- One of two pole pieces on either side of the magnets in a lifting magnet's rotor. It passes their flux across a small gap to the body.
- Datum: rotor axis and mid-length; x runs through the magnets' thickness.
- Four magnets in a row, 25 thick, 70 high and 180 long together, centred on the axis. They are slid in from one side, across the axis, with the flanges already on, then bonded. They need something to stand on.
- The body's bore is 80; keep a gap of 0.3.
- End flanges sit at ±95. Each has a tongue 25.4 wide that enters 4 between the shoes, M6 screws at x 28, 18 above and below the axis, and a 6 mm dowel at x 33, 3 off the axis.
- Torque of up to 120 N m goes through the front dowels, about 1.8 kN each.
- The rotor is turned by hand, so the magnetic peak should be spread out.
- 4,000 a year.

Flux sets the material: S235, milled from flat bar. The backs are turned with two shoes clamped as a pair, which makes one true cylinder of 79.4 and holds the 0.3 gap.

The flat face stands at x 12.8, 0.3 clear of the magnets for the epoxy. A ledge 1.7 wide runs below them to stand on; it is cut back 4.5 at each end to let the flange tongues in.

Sharp horns would meet the body's poles all at once. I bevel both at 37°, which opens the gap there from 0.3 to about 2.1 mm and spreads the effort over more of the turn.

Each end has two M6 holes with 12 mm of thread and one dowel hole reamed to 5.98, a press fit. At 1.8 kN a 6 mm dowel is sheared at 64 MPa.

The model, in FreeCAD:

```python
"""Rotor shoe. Round-backed soft iron on each face of the rotor magnets, which stand on its ledge between the flanges' tongues; the rotor axis is z."""

from math import radians, tan
import FreeCAD as App
import Part
from FreeCAD import Vector

SLOT_WIDTH = 25.6  # between the two shoes' flat faces: room for the magnets' tolerance and epoxy
LEDGE = 1.7
BORE_D, AIR_GAP = 80, 0.3
LEAD_IN = 0.5
MAGNET_HEIGHT = 70
TAP_DRILL = {5: 4.2, 6: 5, 8: 6.8, 10: 8.5, 12: 10.2}
ROTOR_D = BORE_D - 2 * AIR_GAP
SHOE_LENGTH, SHOE_WIDTH = 190, 74
SHOE_TIP, SHOE_BEVEL = 1, 37  # bevelled horns spread the switching work over the lever's swing
SHOE_THREAD = 6
SHOE_TAP = (12, 15)
SHOE_SCREW_X, SHOE_SCREW_Z = 28, 18
DOWEL_D = 6
DOWEL_X = 33
DOWEL_DEPTH = 11
DOWEL_Z = 3  # off the middle, so that a flange fits one way only
DOWEL_FIT = 0.02  # reamed this much under for a press, over for a slip
TONGUE_HEIGHT = 4
SHOE_Y = SHOE_LENGTH / 2
SHOE_SCREWS = [(side * SHOE_SCREW_X, up * SHOE_SCREW_Z) for side in (1, -1) for up in (1, -1)]
ORIGIN, DOWN = Vector(0, 0, 0), Vector(0, 0, -1)


def tapped_hole(thread, depths):
    """The room of a blind tapped hole, from z = 0 down."""
    hole = Part.makeCylinder(thread / 2, depths[0], ORIGIN, DOWN)
    return hole.fuse(Part.makeCylinder(TAP_DRILL[thread] / 2, depths[1], ORIGIN, DOWN))


seat, edge = SLOT_WIDTH / 2, SHOE_WIDTH / 2
ledge, horn = seat - LEDGE, seat + SHOE_TIP
points = [(ledge, -edge), (horn, -edge), (horn + edge / tan(radians(SHOE_BEVEL)), 0), (horn, edge), (seat, edge),
          (seat, -MAGNET_HEIGHT / 2), (ledge, -MAGNET_HEIGHT / 2), (ledge, -edge)]
profile = Part.Face(Part.makePolygon([Vector(x, y, -SHOE_Y) for x, y in points]))
rotor = Part.makeCylinder(ROTOR_D / 2, SHOE_LENGTH, Vector(0, 0, -SHOE_Y))
rotor.rotate(ORIGIN, Vector(0, 0, 1), 180)  # keeps the seam off the shoe's back
part = profile.extrude(Vector(0, 0, SHOE_LENGTH)).common(rotor)

tongue = TONGUE_HEIGHT + LEAD_IN
for z in (SHOE_Y, -SHOE_Y):
    part = part.cut(Part.makeBox(SLOT_WIDTH, ROTOR_D, 2 * tongue, Vector(-seat, -ROTOR_D / 2, z - tongue)))
part = part.removeSplitter()

screw_hole = tapped_hole(SHOE_THREAD, SHOE_TAP)
sink = DOWEL_D / 2 + LEAD_IN
dowel_hole = Part.makeCylinder((DOWEL_D - DOWEL_FIT) / 2, DOWEL_DEPTH + 1, ORIGIN, DOWN).fuse(
    Part.makeCone(sink, 0, sink, ORIGIN, DOWN))
for end, turn in ((1, 0), (-1, 180)):
    face = App.Placement(Vector(0, 0, end * SHOE_Y), App.Rotation(Vector(1, 0, 0), turn))
    holes = [(screw_hole, x, y) for x, y in SHOE_SCREWS[:2]] + [(dowel_hole, DOWEL_X, end * DOWEL_Z)]
    for hole, x, y in holes:
        place = face * App.Placement(Vector(x, y, 0), App.Rotation())
        part = part.cut(hole.transformed(place.toMatrix()))

result = part.removeSplitter()
Part.show(result)
```
